A chain sprocket turns on a fixed axle between two steel plates, whose facing sides are 87.3 mm apart. Measured from the inner plate, the sprocket's bearing race fills 0 to 38 mm. The race has a 30 mm bore and is 40 mm outside. The rest of the axle, 29.98 mm in diameter, is bare up to the outer plate.

Fill that length, so that an M24 nut on the axle can clamp plates, race and your part into one stack. Expect up to 50 kN of clamping force. The sprocket turns round the race, is larger in diameter and stays 6 mm back from the race's end. It must not rub.

The part stands still, in dusty air with some chain oil. Quantity: 80 a year.

The free length is 87.3 - 38 = 49.3 mm. I make the sleeve 49 mm long, so the nut draws the plates in by the last 0.3 mm and the stack is certain to be tight.

The outside is 40 mm, the same as the race. It supports nearly all of the race's end face and cannot touch the turning sprocket. The bore is 30.3 mm and slides over the axle without a fit to hold, because the axle centres the race and not this part.

At its chamfered ends the ring has π/4 x (39² - 30.3²) = 474 mm², so 50 kN presses it with 106 MPa. C45 takes that without setting.

It is turned and bored from bar, parted off and faced. Facing matters most, as the ends must be parallel for an even clamp. Chamfers of 0.5 mm on the outer edges keep burrs off the seats.

The part in build123d (millimetres):

```python
"""Long spacer."""

from build123d import *

AXLE_D, RACE_D, RACE_L, SPACER_L = 30, 40, 38, 5.5


def outline(points):
    """A face through (x, y, corner radius) points."""
    with BuildSketch() as sketch:
        with BuildLine():
            Polyline(*[p[:2] for p in points], close=True)
        make_face()
        for x, y, r in (p for p in points if len(p) > 2 and p[2]):
            fillet(sketch.vertices().sort_by_distance((x, y, 0))[0], r)
    return sketch.sketch


def turned(profile):
    """A body of revolution about z through (diameter, z) points."""
    with BuildPart() as piece:
        revolve(Plane.XZ * outline([(d / 2, z) for d, z in profile]), Axis.Z)
    return piece.part


outside = RACE_D
bore = AXLE_D + 0.3
length = 2 * SPACER_L + RACE_L

result = turned([(bore, 0), (outside - 1, 0), (outside, 0.5), (outside, length - 0.5), (outside - 1, length), (bore, length)])
```
